One shaft carries everything that turns in a servo motor. Distances are behind the mounting face.

- Output end: 24 k6, 50 mm long in front of the face, smooth, M8 centre thread.
- Pressed ring, 25 mm bore: 0 to 5 mm. Front bearing, 25 x 17 mm: 5 to 22 mm.
- Brake hub, 32 mm bore, pressed: 35.4 to 59.4 mm, against a 0.5 mm shim.
- Rotor core with end plates, 28 mm bore: 83 to 179 mm, key 8 x 7 x 80 mm.
- Rear bearing, 20 x 14 mm: 202 to 216 mm.
- Resolver, 17 mm bore: 222 to 248 mm, key 3 x 3 x 10 mm in line with the core's, clamped by an M5 screw.
- Loads: 730 N radial and 210 N axial at the tip, 40 N m peak, 3,000 rpm.

Make 3,000 a year.

Diameters fall from the middle to both ends, so every piece goes on from its own side, up to a shoulder or the piece before it. A 36 mm collar between core and brake serves both.

C45 bar is turned, and the seats are ground between centres so that they run true. For the grinder's centres both end holes open with a 60° cone, 9.5 and 6.5 mm wide and 1.3 mm deep. In a 90° countersink of the same width, only 0.75 mm deep, the centres would ride on the thread's edge. Grooves 2 mm wide beside five of the seats give the wheel room to run out. The most stressed one is 24.4 mm across, under the front bearing's rear edge. The rear bearing's 237 N acts 188 mm away, so bending is about 31 MPa; peak torsion adds 14 MPa. C45 carries both easily.

The brake seat is 32.05 mm, for a press fit without a key. The core seat is 28.04 mm and only centres: the key carries the torque.

The tail stops 1 mm inside the resolver's end, so the clamping screw pulls on the resolver and not on the shaft. Total length is 297 mm.

The model, in FreeCAD:

```python
"""Shaft. z = 0 is its tail, and the mounting face is at z = 247. The heights in the constants count from the motor's rear face, 12 mm below the tail."""

import math
import FreeCAD as App
import Part
from FreeCAD import Vector

FACE_Z = 259  # the mounting face
END_D, END_L, END_CHAMFER = 24, 50, 1  # DIN 748 shaft end, k6, without a key
CENTRE_THREAD, CENTRE_DEPTH, CENTRE_DRILL, CENTRE_MOUTH = 8, 19, 25, 9.5  # thread and depths of a DIN 332 centre hole, with a plain 60° mouth
LEAD_IN = 0.5
CORE = {3: 2.5, 4: 3.3, 5: 4.2, 8: 6.8}
DRILL_POINT = 140
CENTRE_ANGLE = 60  # both end holes' mouths, in which the grinder's centres run
COVER_H = 31.8
GASKET_FITTED = 1.2
REAR_Z = COVER_H + GASKET_FITTED
STACK_Z = 83
STACK_L = 90
CORE_BORE = 28
CORE_PRESS = 0.04
PLATE_T = 3
FRONT_BEARING, REAR_BEARING = (25, 62, 17, 36.6), (20, 47, 14, 28.6)  # 6305 and 6204: bore, outside, width, inner ring
BEARING_DEPTH = 5
FRONT_BEARING_Z = FACE_Z - BEARING_DEPTH - FRONT_BEARING[2]
BEARING_SHIM, BRAKE_SHIM = (50.1, 61.9, 1.3), (32.1, 45, 0.5)  # DIN 988: bore, outside, and the middle one of the thicknesses to choose from
BRAKE_L = 25
BRAKE_PILOT = 2
BRAKE_GAP = 0.3
ARMATURE_T = 4.5
BRAKE_SPRING_T = 0.6
BRAKE_DISC_T = 3.7
BRAKE_HUB_BORE, BRAKE_HUB_PRESS = 32, 0.05  # H7/s6, without a key, and so without backlash; the end of this seat is the front bearing's abutment
BRAKE_Z = FRONT_BEARING_Z - BEARING_SHIM[2] - BRAKE_PILOT  # the yoke's back seats on the shield
ARMATURE_Z = BRAKE_Z - BRAKE_L - BRAKE_GAP - ARMATURE_T
BRAKE_HUB_Z = round(ARMATURE_Z - BRAKE_SPRING_T - BRAKE_DISC_T, 3)
WAVE_SEAT = 8
WAVE_GAP = 2
REAR_BEARING_Z = REAR_Z + WAVE_SEAT + WAVE_GAP
RESOLVER_L = 26
RESOLVER_SHAFT_D = 17
RESOLVER_SEAT = 4
RESOLVER_Z = REAR_Z + RESOLVER_SEAT - RESOLVER_L
SHAFT_Z = RESOLVER_Z + 1
SHAFT_L = FACE_Z + END_L - SHAFT_Z
COLLAR_D, ABUTMENT_D, UNDERCUT_W, UNDERCUT = 36, 26, 2, 0.3
K6 = 0.01
SLIP = 0.02
TAIL_THREAD, TAIL_DRILL, TAIL_MOUTH = 11, 14, 6.5
SHAFT_STEPS = [  # diameter, and the height at which that step ends
    (RESOLVER_SHAFT_D - SLIP, RESOLVER_Z + RESOLVER_L),
    (REAR_BEARING[0] + K6, REAR_BEARING_Z + REAR_BEARING[2]),
    (ABUTMENT_D, STACK_Z - PLATE_T - 4),
    (CORE_BORE + CORE_PRESS, STACK_Z + STACK_L + PLATE_T),
    (COLLAR_D, BRAKE_HUB_Z - BRAKE_SHIM[2]),
    (BRAKE_HUB_BORE + BRAKE_HUB_PRESS, FRONT_BEARING_Z),
    (FRONT_BEARING[0] + K6, FACE_Z),
    (END_D + K6, FACE_Z + END_L),
]
SEATS = (0, 1, 3, 5, 6, 7)  # the steps that are ground
CORE_KEY, RESOLVER_KEY = (8, 7, 80, 4, 3.3), (3, 3, 10, 1.8, 1.4)  # DIN 6885 A: width, height, length, depth in the shaft and in the hub
KEYWAYS = [(CORE_KEY, CORE_BORE / 2 - CORE_KEY[3], STACK_Z + STACK_L / 2), (RESOLVER_KEY, RESOLVER_SHAFT_D / 2 - RESOLVER_KEY[3], RESOLVER_Z + RESOLVER_L / 2)]  # key, floor, middle; in line, so that the resolver is clocked to the poles


def tan(angle):
    return math.tan(math.radians(angle))


def half_section(points):
    """The section of a round piece through (radius, z) corners."""
    corners = [Vector(r, 0, z) for r, z in points]
    return Part.Face(Part.makePolygon(corners + corners[:1]))


def revolve(section):
    return section.revolve(Vector(0, 0, 0), Vector(0, 0, 1), 360)


def tube_section(bore, outside, z0, z1):
    r0, r1 = bore / 2, outside / 2
    return half_section([(r0, z0), (r1, z0), (r1, z1), (r0, z1)])


def tapped_hole(d, thread, drill, mouth):
    """What drill, countersink and tap take away under z = 0."""
    core = CORE[d] / 2
    return revolve(half_section([(0, 0), (mouth / 2, 0), (d / 2, (d - mouth) / 2 / tan(CENTRE_ANGLE / 2)), (d / 2, -thread), (core, -thread), (core, -drill), (0, -drill - core / tan(DRILL_POINT / 2))]))


def slot(length, width, height, floor, z):
    """A round-ended slot along z, from x = floor outwards."""
    r = width / 2
    z0, z1 = z - length / 2 + r, z + length / 2 - r
    a, b = Vector(floor, -r, z0), Vector(floor, r, z0)
    c, d = Vector(floor, r, z1), Vector(floor, -r, z1)
    wire = Part.Wire([
        Part.LineSegment(b, c).toShape(),
        Part.Arc(c, Vector(floor, 0, z1 + r), d).toShape(),
        Part.LineSegment(d, a).toShape(),
        Part.Arc(a, Vector(floor, 0, z0 - r), b).toShape(),
    ])
    return Part.Face(wire).extrude(Vector(height, 0, 0))


def shaft_profile(stock=0.0):
    """The shaft's outline from its tail; stock is what the seats carry for grinding, and 0 gives the finished shaft."""
    points, z0 = [], 0
    for k, (d, top) in enumerate(SHAFT_STEPS):
        before = SHAFT_STEPS[k - 1][0] if k else 0
        after = SHAFT_STEPS[k + 1][0] if k + 1 < len(SHAFT_STEPS) else 0
        extra = stock if k in SEATS else 0
        r, z1 = d / 2 + extra, top - SHAFT_Z
        edge = extra + (LEAD_IN if after else END_CHAMFER)
        points += [(r - edge, z0), (r, z0 + edge)] if d > before else [(r, z0 - extra if before - d < 3 * LEAD_IN else z0)]
        points += [(r, z1)] if d < after else [(r, z1 - edge)] if d - after < 3 * LEAD_IN else [(r, z1 - edge), (r - edge, z1)]
        z0 = z1
    return points


SHAFT_GROOVES = [  # floor diameter, lower edge, width
    (RESOLVER_SHAFT_D - 2 * UNDERCUT, SHAFT_STEPS[0][1] - UNDERCUT_W, UNDERCUT_W),
    (REAR_BEARING[0] - 2 * UNDERCUT, SHAFT_STEPS[1][1] - UNDERCUT_W, UNDERCUT_W),
    (CORE_BORE - 2 * UNDERCUT, SHAFT_STEPS[3][1] - UNDERCUT_W, UNDERCUT_W),
    (BRAKE_HUB_BORE - 2 * UNDERCUT, SHAFT_STEPS[4][1], UNDERCUT_W),
    (FRONT_BEARING[0] - 2 * UNDERCUT, SHAFT_STEPS[5][1], UNDERCUT_W),
]

shaft = revolve(half_section([(0, 0), *shaft_profile(), (0, SHAFT_L)]))
for d, z, width in SHAFT_GROOVES:
    shaft = shaft.cut(revolve(tube_section(d, COLLAR_D + 2, z - SHAFT_Z, z - SHAFT_Z + width)))
for (width, height, length, _, _), floor, z in KEYWAYS:
    shaft = shaft.cut(slot(length, width, height, floor, z - SHAFT_Z))
centre, tail = tapped_hole(CENTRE_THREAD, CENTRE_DEPTH, CENTRE_DRILL, CENTRE_MOUTH), tapped_hole(5, TAIL_THREAD, TAIL_DRILL, TAIL_MOUTH)
centre.translate(Vector(0, 0, SHAFT_L))
tail.rotate(Vector(0, 0, 0), Vector(1, 0, 0), 180)
shaft = shaft.cut(centre).cut(tail)

result = shaft.removeSplitter()
Part.show(result)
```
